- Seals the electronics hatch in the floor of an outdoor robot against rain and puddles.
- The hatch has a groove 5 mm wide and 1 mm deep. Its inner edge measures 181 x 178 mm with 4.5 mm corners, its outer edge 191 x 188 mm with 9.5 mm corners, both about one centre.
- A flat metal frame closes over the groove. Hatch and frame meet metal to metal.
- Twelve M3 screws, spread round the edge outside the groove, pull the hatch up. They should not have to bend it.
- The hatch is opened for service, so the seal must recover and work again.
- Needed: 80 a year.

Since hatch and frame meet metal to metal, the groove's depth sets the squeeze, not the fitter's hand. A gasket 1.5 mm thick in a 1 mm groove is compressed by a third every time.

Foam suits this better than solid rubber. At an assumed 0.1 MPa, the 726 mm long, 4.4 mm wide strip pushes back with about 320 N, or 27 N per screw. It has to be a closed-cell grade, or water would creep through it.

The strip is 4.4 mm wide in the 5 mm groove, so 0.3 mm stays free on each side and it drops in without stretching. Its corner radii of 4.8 and 9.2 mm follow the groove at the same distance.

It is laser-cut from sheet in one closed loop, so there is no joint to leak. At 80 a year a cutting die isn't worth buying.

CAD program (OpenSCAD, mm):

```openscad
// Belly gasket.

$fn = 96;

floor_top = 74;
thickness = 1.5;
eps = 0.01;

// A rectangle from corner to corner, its corners rounded by r.
module rectangle(u0, u1, v0, v1, r) {
    translate([u0 + r, v0 + r])
        offset(r = r)
            square([u1 - u0 - 2 * r, v1 - v0 - 2 * r]);
}

// The opening that the electronics drop out through, grown all round.
module belly(grow, r) {
    rectangle(-90 - grow, 90 + grow, -114 - grow, 63 + grow, r);
}

// the hatch seats on its frame and squeezes it by a third
module belly_gasket() {
    translate([0, 0, floor_top - 1])
        difference() {
            linear_extrude(thickness)
                belly(5.2, 9.2);
            translate([0, 0, -eps])
                linear_extrude(thickness + 2 * eps)
                    belly(0.8, 4.8);
        }
}

belly_gasket();
```
